- Top of a robot's mast: seats a lidar of 0.83 kg and keeps its heading true. 20 a year.
- Datum: lidar axis, on this piece's underside; x to the rear.
- Lidar: 103 across, flat foot. Central 1/4-20 thread, 8 deep; 4 mm locating holes, 6 deep, at (0, ±44.45).
- Its screw comes from below, 11.1 long under the head, with a 0.7 washer.
- Locating pins, 8 long, half of that standing out: a round one of 4 mm at +y; at −y one with a 3 mm shank and a 3.9 head relieved to two lands.
- Four tubes, 7 across, stand below at (±40.3, ±40.3). M4 socket screws, heads 7 across, come down through them from above.
- Vibration and shocks from rough ground; dripping water.

The lidar's map is only as good as its heading, so the pins decide this part. It is a flat disc of 6061, laser-cut, and only the two pin holes are reamed afterwards. They are 0.02 under size, 3.98 and 2.98, and grip the shanks. The second hole is smaller than its pin's head, so the head rests on the plate and the lidar traps it.

At 4 mm the plate takes the buried half of each pin. It also leaves 11.1 − 0.7 − 4 = 6.4 mm of screw in the lidar's 8 mm thread, so the screw holds well and doesn't bottom. The centre hole of 6.8 lets the pins do the locating.

The tubes stand on a radius of 57, where the screw heads clear the lidar's side by 2 mm. A diameter of 128 leaves 4.75 mm outside their 4.5 mm holes.

CAD program (build123d, mm):

```python
"""Lidar plate."""

import math
from build123d import *

CLEAR = {3: 3.4, 4: 4.5, 5: 5.5, 6: 6.6, 8: 9}
PIN_FIT = 0.02


def ring_of(radius, count, start=0, centre=(0, 0)):
    turns = [math.radians(start + 360 * k / count) for k in range(count)]
    return [(centre[0] + radius * math.cos(t), centre[1] + radius * math.sin(t)) for t in turns]


SHELF_T = 4
LIDAR_POSTS = ring_of(57, 4, 45)
LIDAR_PLATE_R = 64
LIDAR_PINS = ring_of(44.45, 2, 90)
PIN_SHANKS = (4, 3)  # at +y and -y; the second pin's wider head stands on the plate, so the lidar traps it


def level(z, up=1):
    """The plane at z with the piece's own x and y; up=-1 looks at it from below, so that y changes sign."""
    return Plane((0, 0, z), (1, 0, 0), (0, 0, up))


def holes(face, points, d, depth):
    with Locations(face):
        with Locations(*points):
            Cylinder(d / 2, depth, align=(Align.CENTER, Align.CENTER, Align.MAX), mode=Mode.SUBTRACT)


def rod(d, z0, z1, at=(0, 0), mode=Mode.ADD):
    with Locations((*at, z0)):
        Cylinder(d / 2, z1 - z0, align=(Align.CENTER, Align.CENTER, Align.MIN), mode=mode)


with BuildPart() as p:
    rod(2 * LIDAR_PLATE_R, 0, SHELF_T)
    holes(level(SHELF_T), LIDAR_POSTS, CLEAR[4], SHELF_T)
    holes(level(SHELF_T), [(0, 0)], 6.8, SHELF_T)
    for place, shank in zip(LIDAR_PINS, PIN_SHANKS):
        holes(level(SHELF_T), [place], shank - PIN_FIT, SHELF_T)

result = p.part
```
